Two depth cameras look out of the front of a guide robot, just under its skirt. They need one cover that closes the opening in the shell round the base.

Datum: the robot's centre on the floor; x across, front at -y, z up.
- Camera faces are 78 x 20 mm with round ends. Their middles lie at x ±127.5, y -200, z 262, and each is turned 25.6 degrees outward.
- The opening's lower edge is at z 265 within x ±62 and z 241 beyond x ±86. It rises again to z 264 at the ends, at y -84.
- The skirt's hem hangs at z 281.
- M3 posts end at z 276, at (±60, -213) and (±196, -126).
- The outside continues the shell's skin.
- The cameras must see widely to both sides.
- It is fitted from the front. 2,000 a year.

A curved skin with two sunken windows, at 2,000 a year, is a job for an injection mould. It is PC-ABS with a 3 mm wall, painted.

The piece is one band that runs round the front. It is about 37 mm high at the cameras and narrow in the bridge between them, with a 0.6 mm seam to the shell.

Each camera looks through a 76 x 18 mm opening, which covers the camera's edge by 1 mm above and below. It is cut straight back through the turned floor, so it covers the camera's outer end by 0.5 mm and its inner end by 2.7 mm. The pocket round it starts at 84 x 23 mm, and each end flares by 1.5 mm for every millimetre of depth. That keeps the walls out of the view. It also lets a pocket turned by 25.6 degrees leave a mould that opens straight forward; straight walls would lock in it.

Four tabs rest on the posts. Their slots are open toward the back, so they need no slides. Two louvres, 96 x 1.4 mm, cross the bridge.

The model, in build123d:

```python
"""Sensor visor."""

import math
from functools import cache
from build123d import *

UP = (0, 0, 1)
FRONT = (0, -1, 0)
BACK = (0, 1, 0)
RIGHT = (1, 0, 0)
SIDES = (-1, 1)
WALL = 3
SEAM = 0.6  # between neighbouring shells
DRAFT = 0.7
TAB = 2.5
CLEAR = {2.2: 2.5, 2.9: 3.2, 3: 3.4, 3.5: 3.9, 4: 4.5, 5: 5.5, 6: 6.6}
AXLE_Y = 42
BASE = [(0, 244, -244, 297, AXLE_Y, 0.17, 0.12), (300, 236, -235, 289, AXLE_Y, 0.22, 0.12)]
RING_TOP = 279
VISOR = [(62, 265, 8), (86, 241, 14), (260, 241), (260, 300)]
VISOR_END = [(-300, 215), (-168, 215), (-84, 264, 10), (-84, 310), (-300, 310)]
VISOR_POSTS = [(-196, -126), (-60, -213), (60, -213), (196, -126)]
POD_TURN, POD_Z, POD_DEPTH, POD_FLOOR, POD_WINDOW = -61, 262, 10, (84, 23), (76, 18)


def level(z):
    return Plane.XY.offset(z)


def facing(y):
    """Sketch plane at y, with x across and z up; its normal points to the front."""
    return Plane(origin=(0, y, 0), x_dir=RIGHT, z_dir=FRONT)


def flank(x):
    """Sketch plane at x, with y across and z up; its normal points to the right."""
    return Plane(origin=(x, 0, 0), x_dir=BACK, z_dir=RIGHT)


def both(half):
    """A whole outline from its right half."""
    return [*half, *((-c[0], *c[1:]) for c in reversed(half) if c[0])]


def oblong(width, height, radius, at=(0, 0)):
    return [(at[0] + x * width / 2, at[1] + y * height / 2, radius) for x, y in ((-1, -1), (1, -1), (1, 1), (-1, 1))]


def polar(radius, degrees):
    return radius * math.cos(math.radians(degrees)), radius * math.sin(math.radians(degrees))


def outline(corners, grow=0):
    """A face through corners (u, v, radius), grown all round."""
    points = [Vector(*c[:2]) for c in corners]
    hand = math.copysign(1, sum(a.cross(b).Z for a, b in zip(points, points[1:] + points[:1])))
    runs = []
    for k, corner in enumerate(corners):
        into, onward = (points[k] - points[k - 1]).normalized(), (points[(k + 1) % len(points)] - points[k]).normalized()
        point = points[k] + (into + onward).cross(Vector(0, 0, hand)) * (grow / (1 + into.dot(onward)))
        if len(corner) < 3 or not corner[2]:
            runs.append([point])
            continue
        radius = max(corner[2] + grow * math.copysign(1, into.cross(onward).Z * hand), 0.4)
        half = math.acos(into.dot(onward)) / 2
        cut = radius * math.tan(half)
        runs.append([point - into * cut, point + (onward - into).normalized() * (radius / math.cos(half) - radius), point + onward * cut])
    edges = []
    for run, following in zip(runs, runs[1:] + runs[:1]):
        edges += [Edge.make_three_point_arc(*run)] if len(run) == 3 else []
        edges += [Edge.make_line(run[-1], following[0])] if (run[-1] - following[0]).length > 1e-6 else []
    face = Face(Wire(edges))
    return face if face.normal_at().Z > 0 else -face


def prism(plane, face, depth):
    return Solid.extrude(plane * face, plane.z_dir * depth)


def pan(plane, corners, steps):
    """A drafted body: the outline, grown by so much at each height above the plane."""
    return Solid.make_loft([plane.offset(height) * outline(corners, grow).outer_wire() for height, grow in steps], ruled=True)


def row_at(rows, z):
    """The row at height z, on curves that never overshoot the given rows."""
    steps = [b[0] - a[0] for a, b in zip(rows, rows[1:])]
    rates = [[(v - u) / h for u, v in zip(a, b)] for a, b, h in zip(rows, rows[1:], steps)]
    slopes = [rates[0], *([2 * p * q / (p + q) if p * q > 0 else 0 for p, q in zip(a, b)] for a, b in zip(rates, rates[1:])), rates[-1]]
    k = max(0, min(sum(r[0] <= z for r in rows) - 1, len(steps) - 1))
    h, t = steps[k], (z - rows[k][0]) / steps[k]
    return [(1 + 2 * t) * (1 - t) ** 2 * a + t * (1 - t) ** 2 * h * p + t * t * (3 - 2 * t) * b + t * t * (t - 1) * h * q
            for a, b, p, q in zip(rows[k], rows[k + 1], slopes[k], slopes[k + 1])]


def on_row(row, turn):
    z, half, front, back, widest, full_front, full_back, *middle = row
    c, s = polar(1, turn)
    full = (full_front + full_back) / 2 + (full_back - full_front) / 2 * s
    v = s * (1 + full * c * c)
    return Vector(sum(middle) + half * c * (1 + full * s * s), widest + (back - front) / 2 * v + ((back + front) / 2 - widest) * v * v, z)


def normal(rows, z, turn):
    row = row_at(rows, z)
    return (on_row(row, turn + 0.1) - on_row(row, turn - 0.1)).cross(on_row(row_at(rows, z + 2), turn) - on_row(row_at(rows, z - 2), turn)).normalized()


def spot(rows, z, turn, inset=0):
    """The point at height z that lies so far under the skin; turn is 0 on the right and -90 in front."""
    out = normal(rows, z, turn)
    flat = Vector(out.X, out.Y)
    return on_row(row_at(rows, z), turn) - flat * (inset / flat.length ** 2)


def closed(points):
    return Wire([Edge.make_spline(points, periodic=True, parameters=list(range(len(points) + 1)))])


def hoop(rows, z, inset=0, start=90):
    return closed([spot(rows, z, start + 15 * k, inset) for k in range(24)])


@cache
def band(inset=0):
    """The base's plain wall, run on past both ends."""
    return Solid.make_loft([hoop(BASE, z, inset) for z in (-20, 330)], ruled=True)


def pod(side):
    """A sensor pod's floor: x along it, y up, z out."""
    turn = POD_TURN if side > 0 else 180 - POD_TURN
    out = normal(BASE, POD_Z, turn)
    out = Vector(out.X, out.Y).normalized()
    return Plane(origin=spot(BASE, POD_Z, turn, POD_DEPTH), x_dir=Vector(UP).cross(out), z_dir=out)


def pod_pocket(side, inset=0):
    width, height = POD_FLOOR
    steps = [(-inset, width + inset, height + 1.6 * inset), (14, width + 42 + 3.6 * inset, height + 9 + 2 * inset)]
    return Solid.make_loft([pod(side).offset(z) * outline(oblong(w, h, h / 2 - 1)).outer_wire() for z, w, h in steps], ruled=True)


def slotted_tab(at, reach, width=14, flat_seat=True):
    """A level tab that runs from a screw at the origin along +y to a wall; its slot is open to the core."""
    slope, sections = math.tan(math.radians(DRAFT)), []
    for y in (-6, 6, reach):
        grow, drop = (y + 6) * slope, (max(y - 6, 0) if flat_seat else y) * slope
        sections.append(facing(y) * outline(both([(width / 2 + grow, -drop), (width / 2 + grow, TAB - 6 * slope + grow)])).outer_wire())
    tab = Solid.make_loft(sections, ruled=True)
    return at * (tab - prism(level(-1), outline(oblong(CLEAR[3], 16 + CLEAR[3], CLEAR[3] / 2, (0, -8))), 6))


def visor_end(grow=0):
    return prism(flank(-300), outline(VISOR_END, grow), 600)


def visor_notch(grow=0):
    draft = math.tan(math.radians(DRAFT))
    return pan(facing(-60), both(VISOR), [(0, grow + 150 * draft), (220, grow - 70 * draft)]) & visor_end(grow)


with BuildPart() as visor:
    add(band())
    add(visor_notch(-SEAM), mode=Mode.INTERSECT)
    split(bisect_by=Plane(Location((0, -235, RING_TOP - 0.1), (DRAFT, 0, 0))), keep=Keep.BOTTOM)
    add([pod_pocket(side) for side in SIDES], mode=Mode.SUBTRACT)
    tabs = [slotted_tab(Location((x, y, RING_TOP - WALL), (0, 0, 180)), 36, 12, False) for x, y in VISOR_POSTS]
    add(band(WALL) - [*(pod_pocket(side, 2.5) for side in SIDES), *tabs], mode=Mode.SUBTRACT)
    for side in SIDES:
        add(Solid.extrude(pod(side).offset(1) * outline(oblong(*POD_WINDOW, POD_WINDOW[1] / 2 - 1)), (0, 6, 0)), mode=Mode.SUBTRACT)
    with BuildSketch(facing(-220)):  # louvres in the bridge between the pods
        with Locations((0, VISOR[0][1] + 7)):
            with GridLocations(0, 4.4, 1, 2):
                SlotOverall(96, 1.4)
    extrude(amount=30, mode=Mode.SUBTRACT)

result = visor.part
```
